Two of these, one each side, carry 25 silicon wafers (300 x 0.775 mm, 3.2 kg in all) in a shipping box: 400,000 a year. The right side is given; x, y from the wafers' axis, door at +y, z from mid-stack.

- Door off: wafer undersides at z -123 to 117, pitch 10, within 0.5 mm; 4 mm of lifting room for a robot.
- Door shut: its 90° V seats, at z -120 to 120, push each wafer back 4.2 mm with 3 N. The wafer must climb off its rest, and its rear edge come down first on opening.
- Antistatic polycarbonate shell: seats facing the door at (163.2, 75) and (99, -159.5), z ±75, with tapered pegs 2.4 mm high at x 168.7 and 93.5. Side wall at x 159.5 by y -58; roof and floor at z ±134.

Touch wafers only at their edge. Washed in pure water; -20 to 60 °C.

A robot needs loose wafers and freight needs held ones, so each wafer gets two places. With the door off it lies on pads 4 mm thick, which leaves 10 - 4 - 0.775 = 5.2 mm to lift it. The pads fall 0.6° towards the axis, so only the edge touches.

The closing door pushes the wafer into a V seat at 45° to the rear, 2.6 mm higher. At 115° its flanks are steeper than the door's, so the rear edge slides down first.

The piece is injection moulded in antistatic polycarbonate and welded to the shell. Drawn sideways, a 25 mm shelf gains only 0.5 mm from draft. The seats are a pleated wall about 2.7 mm thick, and the peg slots are open at their ends, so no slide is needed. The seats also push outwards, 25 × 3 / 2 = 38 N, and a rib passes this to the shell's side wall.

A 26th shelf makes the piece symmetrical: turned over, it fits the other side.

CAD program (CadQuery, mm):

```python
"""Wafer support. Shelves, a wall pleated into V seats, and a leg. One piece serves both sides, turned over. The origin lies at its mid height."""

from math import cos, radians, sin, sqrt, tan
import cadquery as cq

DRAFT = 0.6
WAFER_D = 300
SLOTS = 25
PITCH = 10
WALL = 3.5
REAR_Y = -166
RIB_T = 2.4
SLOT_X, SUPPORT_T, SUPPORT_FRONT, SUPPORT_H = 151.5, 3, 78, 256
SHELF_T, SHELF_TIP_X, SHELF_R = 2, 126, 140
REST_Y, REST_T = 72, 4  # four pads carry a wafer by its edge, and those of the next shelf limit its lean when the door is up
SEAT_AT, SEAT_R, SEAT_DEPTH, SEAT_ANGLE, SEAT_T = 45, 153, 2.9, 115, 3.2  # rear V seats, each side of the centre line; they lift a wafer to the middle of its slot
LEG_X, LEG_T, TOE_L, EAR_X, BACKING = 100, 2.6, 10, 169, (159.4, -58)  # the leg bears on the shell's rear wall, the backing rib on its side wall
WELDS, WELD_Z = [(163.2, SUPPORT_FRONT - SUPPORT_T, 1), (LEG_X - 1, REAR_Y + WALL + 3, -1)], (-75, 75)  # x, y and the side of the locating peg
PEG_AT, PEG_L = 2.5, 6


def both_sides(points):
    return [*points, *[(-x, y) for x, y in reversed(points) if x]]


def slope(angle):
    return tan(radians(angle))


def on_seat(x, beyond=0.1):
    """The point at x on the line, seen from above, that runs just behind the apexes of the right rear seats."""
    return x, (x * sin(radians(SEAT_AT)) - SEAT_R - beyond) / cos(radians(SEAT_AT))


def drafted(root, end, center, width, height, draft=DRAFT):
    """A bar along x that narrows from root to end; a negative draft widens it."""
    growth = -2 * abs(end - root) * slope(draft)
    return (
        cq.Workplane("YZ", origin=(root, *center))
        .rect(width, height)
        .workplane(offset=end - root)
        .rect(width + growth, height + growth)
        .loft(ruled=True)
    )


def shelf():
    """One shelf with its pads, which have ramps to lead a wafer in. Both have their thickness where the wafer's edge lies on the pads."""
    outlines = []
    for x in (SHELF_TIP_X, SLOT_X):
        rise = (x - sqrt((WAFER_D / 2) ** 2 - REST_Y ** 2)) * slope(DRAFT)
        face = both_sides([(REST_Y + y, thickness / 2 + rise) for y, thickness in ((-3, SHELF_T), (-0.5, REST_T), (0.5, REST_T), (4, SHELF_T - 0.6))][::-1])
        outlines.append([*face, *[(-y, -z) for y, z in face]])
    tip, root = outlines
    behind_seats = (
        cq.Workplane("XY")
        .polyline([on_seat(120), (160, on_seat(120)[1]), on_seat(160)])
        .close()
        .extrude(PITCH / 2, both=True)
    )
    return (
        cq.Workplane("YZ", origin=(SHELF_TIP_X, 0, 0))
        .polyline(tip)
        .close()
        .workplane(offset=SLOT_X - SHELF_TIP_X)
        .polyline(root)
        .close()
        .loft(ruled=True)
        .cut(cq.Workplane("XY").circle(SHELF_R).extrude(PITCH / 2, both=True))
        .cut(behind_seats)
    )


half, back, (_, ear_y, _), (_, toe_y, _) = SUPPORT_H / 2, SLOT_X + SUPPORT_T, *WELDS
mouth = SEAT_DEPTH * slope(SEAT_ANGLE / 2)
pleats = [(-half, SEAT_DEPTH), *[((n - (SLOTS - 1) / 2) * PITCH + z, rise) for n in range(SLOTS) for z, rise in ((-mouth, SEAT_DEPTH), (0, 0), (mouth, SEAT_DEPTH))], (half, SEAT_DEPTH)]

# side wall and leg
side_wall = (
    cq.Workplane("XY")
    .polyline([(SLOT_X, SUPPORT_FRONT), on_seat(SLOT_X), on_seat(back), (back, SUPPORT_FRONT)])
    .close()
    .extrude(half, both=True)
)
leg = (
    cq.Workplane("XY")
    .polyline([(LEG_X, toe_y), (LEG_X + LEG_T, toe_y), on_seat(LEG_X + LEG_T), on_seat(LEG_X)])
    .close()
    .extrude(half, both=True)
)

# the pleated wall, drawn in z and towards the wafers' axis
seat_x, seat_y = SEAT_R * sin(radians(SEAT_AT)), -SEAT_R * cos(radians(SEAT_AT))
seat_plane = cq.Plane(origin=(seat_x, seat_y, 0), xDir=(0, 0, 1), normal=(seat_y, -seat_x, 0))
seats = (
    cq.Workplane(seat_plane)
    .polyline([*pleats, *[(z, rise - SEAT_T) for z, rise in reversed(pleats)]])
    .close()
    .extrude(SUPPORT_FRONT, both=True)
    .intersect(
        cq.Workplane("XY")
        .box(back - LEG_X, 500, 2 * SUPPORT_H, centered=(False, True, True))
        .translate((LEG_X, 0, 0))
    )
)

support = side_wall
for root, end, y, thickness in ((back, BACKING[0], BACKING[1], RIB_T), (back, EAR_X, ear_y, SUPPORT_T - 0.1)):  # backing rib and ear
    support = support.union(drafted(root, end, (y + thickness / 2, 0), thickness, SUPPORT_H - 4))
toe = drafted(LEG_X, LEG_X - TOE_L, (toe_y + SUPPORT_T / 2, 0), SUPPORT_T, SUPPORT_H - 4)
support = support.union(seats).union(leg.union(toe))

for x, y, way in WELDS:
    start = x + way * (PEG_AT - 0.1)
    for z in WELD_Z:
        support = support.cut(drafted(start, start + way * (PEG_L + 2), (y, z), 3 * SUPPORT_T, RIB_T + 0.1, -DRAFT))

ledge = shelf().solids().val()
ledges = (
    cq.Workplane("XY")
    .pushPoints([(0, 0, (n - SLOTS / 2) * PITCH) for n in range(SLOTS + 1)])
    .eachpoint(lambda loc: ledge.moved(loc))
)

result = support.union(ledges)
```
